After charging, the driver loops the lead over a hanger under the wall charger. The lead is 3.2 m long and 14.8 mm thick, and should not be bent tighter than 45 mm radius. The hanger bears 100 N, up to 113 mm from the wall.

Measure x from the centreline, y up from the charger's lower edge, z from the wall, in mm.

- Wall: flat; two M8 hanger bolts with nuts at (±29, -25).
- Bolt caps: soft plugs, up to 20.9 across with a 21.5 grip ring, inner end at z 24. They must come out again.
- Charger: its back plate has a notch 95 wide, up to y 46; its cover leaves z 0–75 free there.
- Lead: leaves downward at x 0, z 24, from a gland 35 across that ends at y 20.

Stay above y -225 and within z 160. Outdoors, sun and rain, -25 to +40 °C. Plan for 50,000 a year, one per charger.

The lead comes down exactly where the hanger must meet the wall, so its neck is hollow. The gland and the lead sit inside, and the lead passes between the two bolt columns, which leave about 32 mm.

In front of the neck lies a cradle 57 mm deep, with a lip rising 35 mm above its crown. Three turns fit side by side in two layers; the lead's 3.2 m gives two turns of a metre each, a single layer, and leaves 1.2 m for the way down through the neck, round to the cradle and up to the connector parked on the charger's front. A third such turn would leave 0.2 m, and the neck alone takes 0.17 m. The crown is curved to about 86 mm radius, well above the 45 mm allowed.

The back reaches down to y -148, 123 mm below the bolts. With 100 N at 113 mm, the bolts share 100 × 113/123 = 92 N of pull. A shorter back would raise it.

It is injection moulded in PA6 with 30% glass, which limits sagging under a lead that always hangs there. Walls are 3 mm. Each bolt sits in a deep pocket with a step at z 24 that stops the cap, and a notch at the pocket's edge lets a screwdriver pry it out.

The model, in CadQuery:

```python
"""Cable hanger."""

from math import radians, tan
import cadquery as cq

WALL = 3
DRAFT = 0.6
SLOPE = tan(radians(DRAFT))
UNDER_ANGLE = 15
HANGER_TOP, HANGER_BOTTOM, HANGER_X, HANGER_SPLAY, HANGER_TAPER = 46, -148, 47, 2, 3.5
NECK_R, NECK_FRONT = 51, 55
CRADLE_Y, CROWN, HANGER_LIP_Y, HANGER_LIP_T, HANGER_DEPTH = -93, 10, -48, 11, 128
CAP_X, CAP_Y, CAP_D, CAP_FOOT, PRY_W, PRY_Z = 29, -25, 21, 24, 6, 39


def peg(spots, d, root, tip):
    """Drafted pins or holes along z, d across at the tip."""
    return (
        cq.Workplane("XY", origin=(0, 0, tip))
        .pushPoints(spots)
        .circle(d / 2)
        .extrude(root - tip, taper=-DRAFT)
    )


def both_sides(points):
    return [*points, *((-x, y) for x, y in reversed(points))]


def hanger_half_width(y, z):
    return HANGER_X - y * tan(radians(HANGER_SPLAY)) - z * tan(radians(HANGER_TAPER))


def neck(inset):
    radii = [NECK_R - inset + (CAP_Y - y) * SLOPE for y in (HANGER_BOTTOM, HANGER_TOP)]
    base = cq.Plane((0, HANGER_BOTTOM, NECK_FRONT - NECK_R), (0, 0, -1), (0, 1, 0))
    cone = cq.Solid.makeCone(*radii, HANGER_TOP - HANGER_BOTTOM)
    return cq.Workplane(obj=cone.moved(cq.Location(base)))


def hanger_body(inset=0):
    front, floor, lip = HANGER_DEPTH - inset, CRADLE_Y - inset, HANGER_LIP_Y - inset
    back = HANGER_DEPTH - HANGER_LIP_T - 2 + inset

    bottom, top = (
        both_sides([(hanger_half_width(y, z) - inset, z) for z in (0, HANGER_DEPTH + 5)])
        for y in (HANGER_BOTTOM, HANGER_TOP)
    )
    envelope = (
        cq.Workplane("XZ", origin=(0, HANGER_BOTTOM, 0))
        .polyline(bottom).close()
        .workplane(offset=HANGER_BOTTOM - HANGER_TOP)
        .polyline(top).close()
        .loft()
    )

    crown = (
        cq.Workplane("XY")
        .moveTo(-42, floor - 1)
        .threePointArc((0, floor + CROWN), (42, floor - 1))
        .close()
        .extrude(back + 1)
    )

    rise = tan(radians(UNDER_ANGLE))
    under = (
        cq.Workplane("ZY", origin=(60, 0, 0))
        .polyline([
            (-10, HANGER_BOTTOM - 10 * rise),
            (150, HANGER_BOTTOM + 150 * rise),
            (150, HANGER_BOTTOM - 10 * rise),
        ])
        .close()
        .extrude(120)
    )

    return (
        cq.Workplane("ZY", origin=(60, 0, 0))
        .polyline([
            (0, HANGER_BOTTOM), (front + 1, HANGER_BOTTOM), (front - 2, lip),
            (back, lip), (back - 2, floor), (0, floor),
        ])
        .close()
        .extrude(120)
        .edges(cq.selectors.NearestToPointSelector((0, floor, back - 2)))
        .fillet(10 + inset)
        .intersect(envelope)
        .faces(">Y").edges("<X or >X")
        .fillet(10 - inset)
        .union(crown)
        .union(neck(inset))
        .intersect(envelope)
        .cut(under)
    )


pockets = [(-CAP_X, CAP_Y), (CAP_X, CAP_Y)]  # for two of the installer's hanger bolts
room = hanger_body(WALL).cut(peg(pockets, CAP_D + 4.5, NECK_FRONT, 0))

# a notch to pry the cap out by
notches = (
    cq.Workplane("XY", origin=(0, 0, NECK_FRONT))
    .placeSketch(
        cq.Sketch()
        .push([(x, y - CAP_D / 2) for x, y in pockets])
        .rect(PRY_W, 3)
        .reset()
        .vertices()
        .fillet(0.5)
        .reset()
    )
    .extrude(PRY_Z - NECK_FRONT, taper=DRAFT)
)

result = (
    hanger_body()
    .cut(room)
    .cut(peg(pockets, CAP_D, NECK_FRONT, CAP_FOOT))
    .cut(peg(pockets, CAP_D - 1.5, CAP_FOOT, WALL))  # the cap stops on this step
    .cut(cq.Workplane("XY").pushPoints(pockets).circle(9 / 2).extrude(WALL))
    .cut(notches)
)
```
